A small indoor robot needs 240 of these a year to carry each driven wheel on its gearmotor's shaft. Measured outward from the motor's mounting face, the bronze bush ends at 6 mm and the 6 mm shaft at 22 mm, with a flat (5.4 mm across) from 8 mm to the tip; the wheel has a 12 mm hexagon socket, 8 mm deep, whose floor lies at 50 mm and is a 2.8 mm web with a 4.5 mm hole for an M4 screw from outside. The hub passes 0.9 N m at stall and carries 43 N at the wheel's centre, 39 mm out, plus 30 N sideways at the tyre's 60 mm radius, and the wheel must come off without disturbing the motor.

Hexagon bar of 12 mm across flats already fits the wheel's socket, so the drive needs no milling: I saw it, turn both ends and drill it. In 6061-T6 it stays light and needs no coating indoors.

The length is 43 mm, from the socket's floor at 50 mm back to 7 mm, which leaves 1 mm to the bush. The 6 mm bore is 18 mm deep; the shaft enters by 15 mm and cannot bottom. An M3 set screw 8 mm from the inner end bears on the middle of the flat, through a 3 mm wall. The outer end has an M4 thread, 11 mm deep, for the wheel's screw, so the wheel comes off while the hub stays.

Bending at the set screw is 43 × 24 + 30 × 60 = 2,800 N mm, under 20 MPa in this section. Both ends have their corners turned off, and the bore has a 0.5 mm lead-in for the shaft.

CAD program (build123d, mm):

```python
"""Wheel hub. z = 0 is its inner end, 7 mm out from the motor's mounting face; z runs outward, to the wheel."""

from functools import cache
from build123d import *

M3 = 3
M4 = 4
LEAD_IN = 0.5
HUB_HEX = 12
HUB_L = 43
HUB_BORE_L = 18
HUB_SET_Z = 8
HUB_TAP_L = 11
SHAFT_D = 6
Y = Vector(0, 1, 0)
Z = Vector(0, 0, 1)
BOTTOM = (Align.CENTER, Align.CENTER, Align.MIN)


def plane(origin, z=Z, x=None):
    return Plane(origin=origin, z_dir=z, x_dir=x)


def boss(points, d, height, along=Z, mode=Mode.ADD):
    with Locations(*(plane(p, along).location for p in points)):
        Cylinder(d / 2, height, align=BOTTOM, mode=mode)


def holes(points, d, depth, along=Z):
    boss(points, d, depth, along, Mode.SUBTRACT)


def turned(profile):
    """The half section of a round piece; each corner is (radius, z), or (radius, z, fillet)."""
    with BuildSketch(Plane.XZ) as section:
        Polygon(*(corner[:2] for corner in profile), align=None)
        for r, z, radius in (corner for corner in profile if len(corner) > 2):
            fillet(section.vertices().sort_by_distance((r, z))[0], radius)
    return section.sketch


def hex_bar(across, length):
    with BuildPart() as bar:
        with BuildSketch():
            RegularPolygon(across / 2, 6, major_radius=False)
        extrude(amount=length)
        r = across / 2 - 0.2
        revolve(turned([(0, 0), (r, 0), (r + 2, 2), (r + 2, length - 2), (r, length), (0, length)]), Axis.Z, mode=Mode.INTERSECT)
    return bar.part


@cache
def make_wheel_hub():
    with BuildPart() as hub:
        add(hex_bar(HUB_HEX, HUB_L))
        holes([(0, 0, 0)], SHAFT_D, HUB_BORE_L)
        revolve(turned([(0, 0), (SHAFT_D / 2 + LEAD_IN, 0), (0, SHAFT_D / 2 + LEAD_IN)]), Axis.Z, mode=Mode.SUBTRACT)
        holes([(0, 0, HUB_L)], M4, HUB_TAP_L, -Z)
        holes([(0, 0, HUB_SET_Z)], M3, HUB_HEX / 2, Y)
    return hub.part


result = make_wheel_hub()
```
